- Job: floor of the hot zone in a raclette grill. It locates eight pans, throws heat back up and keeps fat off the wiring below.
- Datum: its main upper face, middle of the plan.
- Pans: centres at x ±50 and ±150, y ±52. Underside 71.8 x 69.8 mm, edge radius 3.6, walls leaning 10°. They slide in from the long sides and need a stop at the back.
- Two upright brackets stand on flat strips from x ±92.5 to ±105, across the width. Their 3.5 mm screws at x ±98, y ±72 run into 12 mm posts below.
- Heater: 6.6 mm legs at x ±13, y 0; a 62 x 18 mm flange with M3 screws at x ±25.
- Thermostat bracket below: 27 mm wide, 3 mm rivets at x 132 and 149, y 0.
- One M4 earth screw.
- Base below: top edge 396 x 192 mm at z -10.5, with a baffle 393.6 x 189.6 up to z -6.5.
- About 200 °C; 60,000 a year.

Bright 0.5 mm stainless 430 reflects heat, resists fat and carries the earth connection. The tray is blanked, drawn in two steps, trimmed and pierced, so its forms are shallow and rounded.

Four recesses, 72.5 x 188 mm and 1 mm deep, each seat two opposite pans. A recess holds about 11 ml of spilled fat with its pans out, but just under 2 ml with both in, as their undersides take up some 9 ml. The recesses' edges slope at 30°, so a light pull brings a pan out.

Three plinths along the middle rise 5 mm from the recess floors. Their walls lean 10° like the pans', so a pan pushed home meets a matching face and can't climb it. The holes for heater, earth and rivets sit on top of the plinths, out of the fat. The four post holes stay on the flat strips, under the brackets' feet.

An 8.5 mm skirt, 400 x 196 mm outside, hangs over the baffle and drips outside it.

The part in CadQuery (millimetres):

```python
"""Tray."""

import cadquery as cq
from math import radians, tan

SIDES = (-1, 1)
BASE_L = 396
BASE_W = 192
BASE_R = 15
TOWER_Y = 72
TRAY_Z, TRAY_T, SKIRT_H, TRAY_EDGE, TRAY_LAP = 71, 0.5, 8.5, 2.5, 2
TRAY_L, TRAY_W, TRAY_R = BASE_L + 2 * TRAY_LAP, BASE_W + 2 * TRAY_LAP, BASE_R + TRAY_LAP
SEAT_W, SEAT_L, SEAT_R, SEAT_H, SEAT_SLOPE, SEAT_EDGE = 72.5, 188, 6, 1, 60, 3  # each recess seats two pans and holds their spills
PLINTH_L, PLINTH_W, PLINTH_R, PLINTH_H, PLINTH_EDGE = 60, 32.2, 9, 5, 1.5  # plinths stop the pans, and lift the holes out of the fat
M3_HOLE, M4_HOLE, SCREW_HOLE, RIVET_HOLE = 3.4, 4.5, 4.2, 3.1
EARTH_X = -50
PAN_PITCH = 100
PAN_XS = [(k - 1.5) * PAN_PITCH for k in range(4)]
PAN_SLOPE = 10
SCREW_X = 98
LEG_X = 13
FLANGE_SCREW_X = 25
LEG_HOLE = 8
HANGER_RIVETS = (132, 149)
PLINTH_Z = TRAY_Z - SEAT_H + PLINTH_H
PLINTHS = [(PAN_XS[0], PLINTH_L), (0, PAN_PITCH + PLINTH_L), (PAN_XS[-1], PLINTH_L)]
TOWERS = [(i * SCREW_X, j * TOWER_Y) for i in SIDES for j in SIDES]
PLINTH_HOLES = [(M4_HOLE, EARTH_X), *[(RIVET_HOLE, x) for x in HANGER_RIVETS],
                *[(d, i * x) for d, x in ((LEG_HOLE, LEG_X), (M3_HOLE, FLANGE_SCREW_X)) for i in SIDES]]
TRAY_HOLES = [(SCREW_HOLE, (x, y)) for x, y in TOWERS] + [(d, (x, 0)) for d, x in PLINTH_HOLES]


def rounded_block(length, width, radius, height, slope):
    """A rounded block that stands on the XY plane and narrows upward."""
    outline = cq.Sketch().rect(length, width).vertices().fillet(radius)
    return cq.Workplane("XY").placeSketch(outline).extrude(height, taper=slope)


def basin(length, width, radius, top, depth, slope):
    """A rounded block that narrows downward from the height top."""
    block = rounded_block(length, width, radius, depth, slope)
    return block.rotate((0, 0, 0), (1, 0, 0), 180).translate((0, 0, top))


def tray_form(skin):
    """All that lies a skin below the tray's upper face."""
    form = (
        rounded_block(TRAY_L - 2 * skin, TRAY_W - 2 * skin, TRAY_R - skin, SKIRT_H - skin, 2)
        .translate((0, 0, -SKIRT_H))
        .edges(">Z")
        .fillet(TRAY_EDGE - skin)
    )
    grow = skin * tan(radians(45 - SEAT_SLOPE / 2))
    seat = basin(SEAT_W + 2 * grow, SEAT_L + 2 * grow, SEAT_R + grow, -skin, SEAT_H, SEAT_SLOPE)
    for x in PAN_XS:
        form = form.cut(seat.translate((x, 0, 0)))
    form = form.faces("|Z").faces(">Z[-2]").edges().fillet(SEAT_EDGE + skin)
    rims = [e for w in form.faces(">Z").val().innerWires() for e in w.Edges()]
    form = form.newObject(rims).fillet(SEAT_EDGE - skin)

    # the plinths' walls are as steep as the pans', so a pan that is pushed home can't climb them
    shrink = skin * tan(radians(45 - PAN_SLOPE / 2))
    height = PLINTH_H + SEAT_H
    flare = height * tan(radians(PAN_SLOPE)) - shrink
    for x, length in PLINTHS:
        plinth = rounded_block(length + 2 * flare, PLINTH_W + 2 * flare, PLINTH_R + flare, height, PAN_SLOPE)
        form = form.union(plinth.translate((x, 0, PLINTH_Z - TRAY_Z - skin - height)))
    # the feet of the plinths
    feet = cq.selectors.BoxSelector(
        (-TRAY_L / 2, -PLINTH_W, -2 * SEAT_H), (TRAY_L / 2, PLINTH_W, SEAT_H), boundingbox=True
    )
    form = form.edges(feet).fillet(PLINTH_EDGE - TRAY_T + skin)
    return form.edges(">Z").fillet(PLINTH_EDGE - skin)


tray = tray_form(0).cut(tray_form(TRAY_T))

holes = cq.Workplane("XY")
for d, (x, y) in TRAY_HOLES:
    holes = holes.moveTo(x, y).circle(d / 2)
tray = tray.cut(holes.extrude(PLINTH_H, both=True))

result = tray
```
